This is the bearing between a weather vane and its pin. It must run for years with no oil, keep stainless steel and aluminium apart, and be the piece that wears.

All heights are from the mouth of the vane's socket, which opens downward. The socket is 13.5 mm across and 49.7 mm deep, and ends in a 118 degree drill point. The fixed pin is 10 mm thick and ends in a crown of 15 mm radius, whose tip stands 47 mm up. An M4 screw enters from one side at 36 mm and must pass through to the pin.

The vane's weight, 10 N, rests on the crown. In a gust the pin also pushes sideways with about 155 N near its tip and 100 N near the mouth. Frost and damp are normal. The yearly need is 400.

Acetal slides dry on steel and takes up little water, so I turn the liner from acetal rod. It is a closed bush: the flat floor, 3 mm thick, rests on the pin's crown and carries the weight close to the axis, where friction has hardly any lever. The wall guides the pin over 47 mm and takes the side loads near its two ends.

Outside it measures 13.58 mm, 0.08 mm more than the socket, and is pressed in. The closed end has a short lead-in that also seats in the drill point, so the full length is 50 mm.

The bore is 10.5 mm. Pressing closes it slightly, which still leaves at least 0.4 mm of play on the pin. The wall is about 1.5 mm thick.

A 5 mm hole through one side, 36 mm from the mouth, lets the 4 mm screw pass without touching. It must face the screw's thread when the liner goes in.

The model, in CadQuery:

```python
"""Liner. From its mouth."""

import cadquery as cq

LEAD = 0.5  # lead-in on ends that go into a hole, three times as long
SOCKET_D, LINER_TIGHT, LINER_L, LINER_BORE, LINER_DEPTH = 13.5, 0.08, 50, 10.5, 47
KEEPER_DROP = 16
KEEPER_HOLE_D = 5
HUB_DROP = 52

r = (SOCKET_D + LINER_TIGHT) / 2
liner = (
    cq.Workplane("XZ")
    .polyline([
        (LINER_BORE / 2, 0), (r, 0), (r, LINER_L - 3 * LEAD), (SOCKET_D / 2 - LEAD, LINER_L), (0, LINER_L),
        (0, LINER_DEPTH), (LINER_BORE / 2, LINER_DEPTH),
    ])
    .close()
    .revolve(360, (0, 0, 0), (0, 1, 0))
)
keeper_hole = (
    cq.Workplane("ZX", origin=(0, 0, HUB_DROP - KEEPER_DROP))
    .circle(KEEPER_HOLE_D / 2)
    .extrude(SOCKET_D)
)

result = liner.cut(keeper_hole)
```
